This upright of a mobile leg positioner guides a lift carriage inside it. Heights are from its lower end, other positions from its axis.
- Base and top cap stand 1,530 mm apart. Each holds it with four M8 screws at ±32/±32 mm, 20 mm deep.
- A size 20 rail, 1,200 mm long, starts 88 mm up and seats 28 mm in front of the axis. Its M5 screws pull on a 12 x 6 mm nut strip.
- The carriage, with a cable chain beside it, needs 68 mm of width. Its two lugs leave through the rear, 30 mm wide overall.
- M4 fittings: front ±17 at 408 and 723; right ±13 at 910 and 1,341; left, 12 forward, at 1,179 and 1,285.
- M3 fittings inside: left, 12 back, at 193 and 1,183 (each ±9); right, 8 forward, at 618 and 628.
- Cables enter in front, 18 left, at 128.
- Load: 1,000 N, 150 mm behind the axis, up to 1,190 high. Lean under 3 mm.
- 100 a year.

Nearly everything the column must offer runs its full length, so one extrusion die can supply it: the rear slot, the rail's seat, the T-slot for the nut strip and four screw ports. I use 6063-T6, 80 mm square with 5 mm walls, which leaves 70 mm inside.

The offset load bends it with 150 N m. With a second moment of about 1.35 million mm4 that is some 5 MPa, and a lean of about 1.1 mm at the highest carriage position. Stiffness decides the section, not strength.

The slot is 31 mm wide, half a millimetre clear of the lugs on each side. The ports are 6.8 mm, the tapping size for M8, and are threaded 23 mm deep at both ends. After sawing, the walls are drilled in a jig. The M3 holes are countersunk from outside so that their heads lie flush, and the M4 holes are tapped in the 5 mm wall.

The part in CadQuery (millimetres):

```python
"""Column. It stands on z = 0. The fittings' heights are listed from the floor, 122 mm under its lower end, and lower() takes that off."""

import cadquery as cq

SIDES = (-1, 1)
CLEARANCE = {3: 3.4, 4: 4.5, 5: 5.5, 6: 6.6, 8: 9, 10: 11, 12: 13.5}
FRAME_Z = 122
COLUMN = 80
COLUMN_WALL = 5
COLUMN_TOP = 1652
COLUMN_L = COLUMN_TOP - FRAME_Z
PORTS = [(s * 32, t * 32) for s in SIDES for t in SIDES]
SLOT_W = 31
RAIL_Y = -28
T_SLOT_Y = -31
NUT_STRIP_T = 6
LIMIT_LEAD = 5
PIVOT_Z, LIFT = 355, (-45, 955)
LIMIT_Y, LIMIT_HOLE, WIRE_HOLE = 12, 9, (-18, 250)
LIMITS = [PIVOT_Z + LIFT[0] + LIMIT_LEAD, PIVOT_Z + LIFT[1] - LIMIT_LEAD]
CHAIN_Z = -76
CHAIN_HOLES = [(8, 6), (8, 16)]
CHAIN_FIXED_Z = PIVOT_Z + CHAIN_Z + sum(LIFT) / 2
BRACKETS = {"upper": (1463, 40, 40), "lower": (1032, 32, 32)}  # height, reach and length of the stowage brackets
BRACKET_HOLE = 13
HOOK_Z = 1354
HOOK_Y = -12
HOOK_HOLE = 53
MOUNT_SCREWS = [(s * 17, z) for z in (530, 845) for s in SIDES]


def outline(corners):
    """A polygon; a third number rounds that corner."""
    points = [c[:2] for c in corners]
    sketch = cq.Sketch().polygon(points + points[:1])
    for u, v, r in corners:
        sketch = sketch.reset().vertices(cq.selectors.NearestToPointSelector((u, v, 0))).fillet(r)
    return sketch.reset()


def mirrored_x(half):
    return half + [(-c[0], *c[1:]) for c in reversed(half)]


def column_section():
    half, inner = COLUMN / 2, COLUMN / 2 - COLUMN_WALL
    lump = PORTS[-1][0] - 6.5
    skin = [(SLOT_W / 2, half, 0.5), (half, half, 2.5), (half, -half, 2.5)]
    room = [(SLOT_W / 2, inner, 0.5), (lump, inner, 0.5), (lump, lump, 6), (inner, lump, 1), (inner, -lump, 1), (lump, -lump, 6), (lump, -inner, 1), (11, -inner, 1), (11, RAIL_Y, 0.5),
            (3, RAIL_Y, 0.5), (3, T_SLOT_Y, 0.5), (6.5, T_SLOT_Y, 0.4), (6.5, T_SLOT_Y - NUT_STRIP_T - 0.5, 0.4)]
    return outline(mirrored_x(skin) + mirrored_x(room)[::-1]).push(PORTS).circle(3.4, mode="s").reset()


BRACKET_SCREWS = [(s * BRACKET_HOLE, z) for z, _, _ in BRACKETS.values() for s in SIDES]
HOOK_SCREWS = [(HOOK_Y, HOOK_Z + s * HOOK_HOLE) for s in SIDES]
LIMIT_SCREWS = [(LIMIT_Y, z + s * LIMIT_HOLE) for z in LIMITS for s in SIDES]
CHAIN_WALL_SCREWS = [(-y, CHAIN_FIXED_Z + z) for y, z in CHAIN_HOLES]


def lower(points):
    return [(u, z - FRAME_Z) for u, z in points]


def swapped(points):
    """The points for the left face, whose workplane has z first."""
    return [(z, y) for y, z in points]


bottom = cq.Workplane("YX")
top = cq.Workplane("XY", origin=(0, 0, COLUMN_L))
front = cq.Workplane("XZ", origin=(0, -COLUMN / 2, 0))
right = cq.Workplane("YZ", origin=(COLUMN / 2, 0, 0))
left = cq.Workplane("ZY", origin=(-COLUMN / 2, 0, 0))

result = (
    cq.Workplane("XY")
    .placeSketch(column_section())
    .extrude(COLUMN_L)
    .copyWorkplane(bottom)
    .pushPoints(PORTS)
    .hole(8, 23)
    .copyWorkplane(top)
    .pushPoints(PORTS)
    .hole(8, 23)
    .copyWorkplane(front)
    .pushPoints(lower(MOUNT_SCREWS))
    .hole(4, COLUMN_WALL)
    .copyWorkplane(front)
    .pushPoints(lower([WIRE_HOLE]))
    .hole(10, COLUMN_WALL)
    .copyWorkplane(right)
    .pushPoints(lower(BRACKET_SCREWS))
    .hole(4, COLUMN_WALL)
    .copyWorkplane(left)
    .pushPoints(swapped(lower(HOOK_SCREWS)))
    .hole(4, COLUMN_WALL)
    .copyWorkplane(right)
    .pushPoints(lower(CHAIN_WALL_SCREWS))
    .cskHole(CLEARANCE[3], 2.24 * 3, 90, COLUMN_WALL)
    .copyWorkplane(left)
    .pushPoints(swapped(lower(LIMIT_SCREWS)))
    .cskHole(CLEARANCE[3], 2.24 * 3, 90, COLUMN_WALL)
)
```
